A robot's upper arm tube has to be joined to its cast shoulder housing. This part makes that joint and lets the wiring through.

Datum: the housing's face at z = 0, z along the tube; the shoulder's axis is parallel to x.

- Housing: Ø112 bore, 4 deep. Twelve M6 threads on Ø128, first at 15°, for M6 x 22 screws that need 12 mm in the casting. Ø5 dowel on Ø128 toward −x.
- Tube: Ø115 outside, end at z = 10, bored Ø106 for 36 mm. A Ø5 pin comes through its wall toward +x at z = 27.5 and reaches to 49.8 mm from the axis.
- A soft Ø148 collar hides the joint. Its inner bead, Ø141.6 and 2 mm high, lies against the housing and needs an edge to catch behind.
- Wiring: Ø60 clear.
- Peak bending: 459 Nm about x.
- 500 a year.

I turn this from thick 6061 tube, so little of the middle becomes chips, and anodise it.

The flange is 10 mm thick, which leaves the M6 x 22 screws their 12 mm in the casting. At 459 Nm the most loaded screw gains 4 × 459 / (12 × 0.128) = 1.2 kN, a small part of an M6's clamp. A 3 mm pilot centres the flange and the dowel sets its angle.

The spigot is Ø105.9 and 35 mm long, bonded in the tube. Its bore is Ø96, which leaves about 5 mm of wall and ample room for wires.

A slot 7 mm long and 5.06 wide takes the tube's pin. It fixes the angle while the glue is wet, but lets the tube seat fully along its axis. It lies toward +x, where bending about x causes no stress.

The rim is Ø143, stepped to Ø141 over the first 2 mm, so the collar's bead snaps in behind it.

The part in FreeCAD (millimetres):

```python
"""Root flange."""

import math
import FreeCAD as App
import Part
from FreeCAD import Vector

EDGE, LEAD = 0.3, 0.5  # broken edge, lead-in
SLIP = 0.15
BOND = 0.1
PILOT_L = 3
BEAD = 2
ARM_SEAT = 106
ARM_BORE = 96
LAP = 35
ROOT_D = 143
ROOT_T = 10
ROOT_CIRCLE = 128
ROOT_SCREWS = 12
ROOT_PILOT = 112
ARM_DOWEL = 5
PIN_SLOT = (7, 5.06)
PIN_DEPTH = 3.2
METRIC = {2.5: (0.45, 2.9, 4.5, 5), 3: (0.5, 3.4, 5.5, 6), 4: (0.7, 4.5, 7, 8), 5: (0.8, 5.5, 8.5, 10), 6: (1, 6.6, 10, 11), 8: (1.25, 9, 13, 14)}


def corners(profile):
    """(diameter, z) or (diameter, z, chamfer) round a section, as points."""
    points, cut = [Vector(p[0] / 2, 0, p[1]) for p in profile], []
    for k, (p, given) in enumerate(zip(points, profile)):
        back, on = [(q - p).normalize() for q in (points[k - 1], points[(k + 1) % len(points)])]
        cut += [p + back * given[2], p + on * given[2]] if len(given) > 2 else [p]
    return cut


def section(profile):
    """The half section of a round piece, to be revolved about z."""
    points = corners(profile)
    return Part.Face(Part.makePolygon(points + [points[0]]))


def around(circle, count, z, start=0.0):
    """Places on a bolt circle."""
    angles = [math.radians(start + k * 360 / count) for k in range(count)]
    return [Vector(circle / 2 * math.cos(a), circle / 2 * math.sin(a), z) for a in angles]


def drill(places, d, depth):
    """Through holes, each drilled along the -z of its place."""
    return [Part.makeCylinder(d / 2, depth + 2, place + Vector(0, 0, 1), Vector(0, 0, -1)) for place in places]


def pin_seat(seat, z=LAP / 2):
    """The middle of the slot's floor, with z pointing outward."""
    return App.Placement(Vector(seat / 2 - PIN_DEPTH, 0, z), App.Rotation(Vector(0, 1, 0), 90))


def pin_slot(place):
    length, width = PIN_SLOT
    r, x = width / 2, (length - width) / 2
    wire = Part.Wire([
        Part.LineSegment(Vector(-x, -r, 0), Vector(x, -r, 0)).toShape(),
        Part.Arc(Vector(x, -r, 0), Vector(x + r, 0, 0), Vector(x, r, 0)).toShape(),
        Part.LineSegment(Vector(x, r, 0), Vector(-x, r, 0)).toShape(),
        Part.Arc(Vector(-x, r, 0), Vector(-x - r, 0, 0), Vector(-x, -r, 0)).toShape(),
    ])
    slot = Part.Face(wire).extrude(Vector(0, 0, PIN_DEPTH))
    return slot.transformed(place.toMatrix())


def root_screws(z):
    return around(ROOT_CIRCLE, ROOT_SCREWS, z, 180 / ROOT_SCREWS)


def root_flange_profile():
    return [(ARM_BORE, -PILOT_L, LEAD), (ROOT_PILOT - SLIP, -PILOT_L, LEAD), (ROOT_PILOT - SLIP, 0), (ROOT_D - 2, 0, EDGE), (ROOT_D - 2, BEAD), (ROOT_D, BEAD), (ROOT_D, ROOT_T, 1),
            (ARM_SEAT - BOND, ROOT_T), (ARM_SEAT - BOND, ROOT_T + LAP, 1), (ARM_BORE, ROOT_T + LAP, LEAD)]


def root_flange_holes():
    screws = drill(root_screws(ROOT_T), METRIC[6][1], ROOT_T)
    dowel = drill([Vector(-ROOT_CIRCLE / 2, 0, ROOT_T)], ARM_DOWEL, ROOT_T)
    return screws + dowel


flange = section(root_flange_profile()).revolve(Vector(0, 0, 0), Vector(0, 0, 1), 360)
flange = flange.cut(pin_slot(pin_seat(ARM_SEAT, ROOT_T + LAP / 2)))
flange = flange.cut(root_flange_holes())

result = flange
Part.show(result)
```
